- Job: close the rear of a servo motor's housing, hold the rear bearing, encoder and cover.
- Datum: the housing's rear face, z rearward.
- Housing: a cross 80 across with arms 52 wide, bore 75, M3 threads at (±21, ±35). The joint must be watertight. The winding reaches z = -6.
- Bearing: 15 x 35 x 11, from z = -0.5 to 10.5, free to slide. Behind it a wave washer, 34.4 x 28, pushes with 90 N at a height of 1.5.
- Encoder: its hub, 12 across, begins at z = 15.5. Two spring feet with M3 screws stand at (±30, 0), z = 10.
- Cover: has the housing's outline plus a raised part 26 wide up to y = 45, seals on a flat face at z = 7.5, is centred by a bore of 73.7, and has M3 screws at (±35, ±21). Its four ribs, on the diagonals from a radius of 34.2 outward, land at z = 10 and set the gasket's squeeze.
- Bearing load: 59 N radial. Temperature: up to 120 °C.
- Yearly need: 10,000.

Loads are small, but several faces must share one axis, so this is an A380 die casting turned at the spigot, bearing seat and rear platform.

The seat is 35.02 across, which lets the outer ring slide. Its floor lies 1.5 mm behind the bearing, the washer's working height, and is 2.5 thick to take the 90 N. The hub wall round the seat is about 3.5.

The spigot is 74.96 across and 4 long, with an O-ring groove. On the rear a platform of 73.4 rises to z = 10. It centres the cover, stops its ribs and carries the encoder's feet, and the 4 mm web thickens to 7 under their threads.

Counterbores 4.3 deep sink the housing screws' heads and sealing washers below the cover's sealing face. The cover's threads are blind, 4.8 deep, because they lie outside the O-ring and a through hole would let water in. Four ribs join hub and rim.

The model, in build123d:

```python
"""Rear bracket. Z runs rearward from the motor's mounting face, so the housing's rear face, the brief's datum, lies at z = 119.5."""

import functools
from math import radians, tan
from build123d import *

HALF = 40
LOBE = 26
LOBE_R = 2
RELIEF_R = 7.5
HOUSING_Z1 = 119.5
BRACKET_Z1 = 127
STOCK = 0.5  # on machined faces
DRAFT_OUT, DRAFT_IN = 1.5, 2.5
CAST_R, ROOT_R = 1, 0.6
CLEAR = {2: 2.4, 3: 3.4, 4: 4.5, 6: 6.6}
FLANGE_RIB_T = 2.5
FLANGE_BOSS_D = 7
REAR_BORE = 75
SPIGOT_H, SPIGOT_ID, SPIGOT_PLAY = 4, 70.6, 0.04
ORING_GROOVE_W = 1.4
ORING_GROOVE_DEPTH = 0.8
LEAD_IN = 0.4
B6202 = (15, 35, 11, 21.4)
SEAT_PLAY = 0.02
REAR_BEARING_Z = 119
WAVE_GAP = 1.5
SHEET_T, SHEETS = 0.5, 142  # the stator's sheets; their rear end, CORE_Z1, only bounds the turning cuts here
CORE_Z0 = 27
CORE_L = SHEET_T * SHEETS
CORE_Z1 = CORE_Z0 + CORE_L
BRACKET_SCREW = (21, 35)
BRACKET_CBORE_D, BRACKET_CBORE = 6.5, 4.3
PLATFORM_D, PLATFORM_Z = 73.4, 129.5
BRACKET_WEB_Z = 125.5
HUB_D, HUB_Z0, HUB_Z1, HUB_BORE = 42, 118, 134, 24
HUB_FLOOR_Z = REAR_BEARING_Z + B6202[2] + WAVE_GAP
BRACKET_RIB_Z, BRACKET_BOSS_Z = 120.5, 122.5
COVER_THREAD = 4.8  # blind, as it lies outside the O-ring
OUTLET_W = 26
OUTLET_Y = 45
OUTLET_Z0 = 124
COVER_SCREW = (35, 21)
SPRING_FOOT_X = 30


def corners(x, y):
    return [(x, y), (-x, y), (-x, -y), (x, -y)]


SPRING_FEET = [(SPRING_FOOT_X, 0), (-SPRING_FOOT_X, 0)]


def rearward(z):
    return Plane.XY.offset(z)


def forward(z):
    return Plane((0, 0, z), x_dir=(-1, 0, 0), z_dir=(0, 0, -1))


def lean(height, angle):
    return height * tan(radians(angle))


def profile(points, rounded=(), radius=CAST_R):
    """Half a section about the shaft, from (radius, z) points; those whose numbers are listed get the radius."""
    with BuildSketch(Plane.XZ) as sketch:
        with BuildLine():
            Polyline(*points, close=True)
        make_face()
        if rounded:
            fillet([sketch.vertices().sort_by_distance((*points[k], 0))[0] for k in rounded], radius)
    return sketch.sketch


def inside_corners(part):
    """The edges at which two faces meet in a sharp inside corner."""
    normals = {}
    for face in part.faces():
        for edge in face.edges():
            normals.setdefault(edge, []).append(face.normal_at(edge @ 0.5))
    sharp = {edge: pair[0] - pair[1] for edge, pair in normals.items() if len(pair) == 2 and pair[0].get_angle(pair[1]) > 20}
    return ShapeList(edge for edge, across in sharp.items() if part.is_inside(edge @ 0.5 + 0.03 * across.normalized()))


def body_section(plane, inset=0, relief=RELIEF_R):
    with BuildSketch(plane) as sketch:
        Rectangle(2 * (HALF - inset), 2 * (LOBE - inset))
        Rectangle(2 * (LOBE - inset), 2 * (HALF - inset))
        by_radius = sketch.vertices().sort_by_distance((0, 0, 0))
        fillet(by_radius[:4], relief)
        fillet([sketch.vertices().sort_by_distance(v)[0] for v in by_radius[4:]], LOBE_R)
    return sketch.sketch


def drafted_body(plane, height, angle, inset=0, relief=RELIEF_R):
    """The body's section, narrowing from the die's parting plane."""
    with BuildPart() as block:
        extrude(body_section(plane, inset, relief), height)
        draft(block.faces().filter_by(Plane.XY, reverse=True), plane, angle)
    return block.part


def outlet_section(plane, inset=0):
    with BuildSketch(plane) as sketch:
        with Locations((0, OUTLET_Y - inset)):
            RectangleRounded(OUTLET_W - 2 * inset, OUTLET_Y - LOBE, CAST_R, align=(Align.CENTER, Align.MAX))
    return sketch.sketch


def spigot_groove(bore, z):
    """The O-ring groove of a spigot for that bore, about z."""
    r, w = bore / 2 - ORING_GROOVE_DEPTH, ORING_GROOVE_W / 2
    return profile([(r, z - w), (bore / 2, z - w), (bore / 2, z + w), (r, z + w)])


REAR_ORING_Z = HOUSING_Z1 - SPIGOT_H / 2
FLANGE_OUT = 60  # a radius beyond the corners


@functools.cache
def bracket_casting():
    face, end, parting = HOUSING_Z1 - STOCK, HOUSING_Z1 - SPIGOT_H - STOCK, BRACKET_Z1 + STOCK
    hub, seat, floor, platform = HUB_Z0 - STOCK, B6202[1] / 2 - 0.3, HUB_FLOOR_Z - STOCK, PLATFORM_Z + STOCK
    with BuildPart() as casting:
        add(drafted_body(forward(parting), parting - face, DRAFT_OUT))
        extrude(outlet_section(forward(parting)), parting - OUTLET_Z0, taper=DRAFT_IN)
        with BuildSketch(forward(face)):
            Circle(REAR_BORE / 2 + STOCK)
        extrude(amount=SPIGOT_H, taper=DRAFT_IN)
        revolve(profile([(0, parting), (PLATFORM_D / 2 + STOCK, parting), (PLATFORM_D / 2 + 0.3, platform), (HUB_D / 2 + STOCK, platform), (HUB_D / 2 + 0.3, HUB_Z1), (0, HUB_Z1)], (3,)), Axis.Z)
        # Cored from the front: a pocket between hub and rim, and the bearing seat
        revolve(profile([(0, end), (SPIGOT_ID / 2, end), (SPIGOT_ID / 2 - lean(BRACKET_WEB_Z - end, DRAFT_IN), BRACKET_WEB_Z),
                         (HUB_D / 2 + lean(BRACKET_WEB_Z - hub, DRAFT_IN), BRACKET_WEB_Z), (HUB_D / 2, hub), (seat, hub), (seat - lean(floor - hub, DRAFT_IN), floor),
                         (HUB_BORE / 2, floor), (HUB_BORE / 2 - 0.2, HUB_Z1), (0, HUB_Z1)], (2, 3, 6)), Axis.Z, mode=Mode.SUBTRACT)
        with BuildSketch(forward(BRACKET_WEB_Z + 1)):
            with PolarLocations((HUB_D + SPIGOT_ID) / 4, 4, start_angle=45):
                Rectangle((SPIGOT_ID - HUB_D) / 2 + 2, FLANGE_RIB_T + 0.4)
        extrude(amount=BRACKET_WEB_Z + 1 - BRACKET_RIB_Z, taper=2 * DRAFT_IN)
        with BuildSketch(forward(BRACKET_WEB_Z + 1)):
            for x, y in SPRING_FEET:
                SlotCenterPoint((x * 1.08, y), (x, y), FLANGE_BOSS_D)
        extrude(amount=BRACKET_WEB_Z + 1 - BRACKET_BOSS_Z, taper=2 * DRAFT_IN)
        fillet(inside_corners(casting.part), ROOT_R)
    return casting.part


BRACKET_REAR = [(HUB_D / 2, HUB_Z1 + 1), (HUB_D / 2, PLATFORM_Z), (PLATFORM_D / 2 - LEAD_IN, PLATFORM_Z), (PLATFORM_D / 2, PLATFORM_Z - LEAD_IN), (PLATFORM_D / 2, BRACKET_Z1), (FLANGE_OUT, BRACKET_Z1)]
BRACKET_FRONT = [(SPIGOT_ID / 2 - 1, HOUSING_Z1 - SPIGOT_H), (REAR_BORE / 2 - LEAD_IN, HOUSING_Z1 - SPIGOT_H), ((REAR_BORE - SPIGOT_PLAY) / 2, HOUSING_Z1 - SPIGOT_H + LEAD_IN),
                 ((REAR_BORE - SPIGOT_PLAY) / 2, HOUSING_Z1), (FLANGE_OUT, HOUSING_Z1)]
BRACKET_SEAT = [(HUB_D / 2 + 1, HUB_Z0), (B6202[1] / 2 + 0.8, HUB_Z0), ((B6202[1] + SEAT_PLAY) / 2, HUB_Z0 + 0.8), ((B6202[1] + SEAT_PLAY) / 2, HUB_FLOOR_Z), (HUB_BORE / 2 - 1, HUB_FLOOR_Z)]

with BuildPart() as bracket:
    add(bracket_casting())
    revolve(profile([*BRACKET_REAR, (FLANGE_OUT, HUB_Z1 + 1)]), Axis.Z, mode=Mode.SUBTRACT)
    revolve(profile([*BRACKET_FRONT, (FLANGE_OUT, CORE_Z1), (SPIGOT_ID / 2 - 1, CORE_Z1)]), Axis.Z, mode=Mode.SUBTRACT)
    revolve(profile([*BRACKET_SEAT, (HUB_BORE / 2 - 1, CORE_Z1), (HUB_D / 2 + 1, CORE_Z1)]), Axis.Z, mode=Mode.SUBTRACT)
    revolve(spigot_groove(REAR_BORE, REAR_ORING_Z), Axis.Z, mode=Mode.SUBTRACT)
    with Locations(rearward(BRACKET_Z1)):
        with Locations(*corners(*BRACKET_SCREW)):
            CounterBoreHole(CLEAR[3] / 2, BRACKET_CBORE_D / 2, BRACKET_CBORE)
        with Locations(*corners(*COVER_SCREW)):
            Hole(3 / 2, COVER_THREAD)
        with Locations(*SPRING_FEET):
            Hole(3 / 2)

result = bracket.part
```
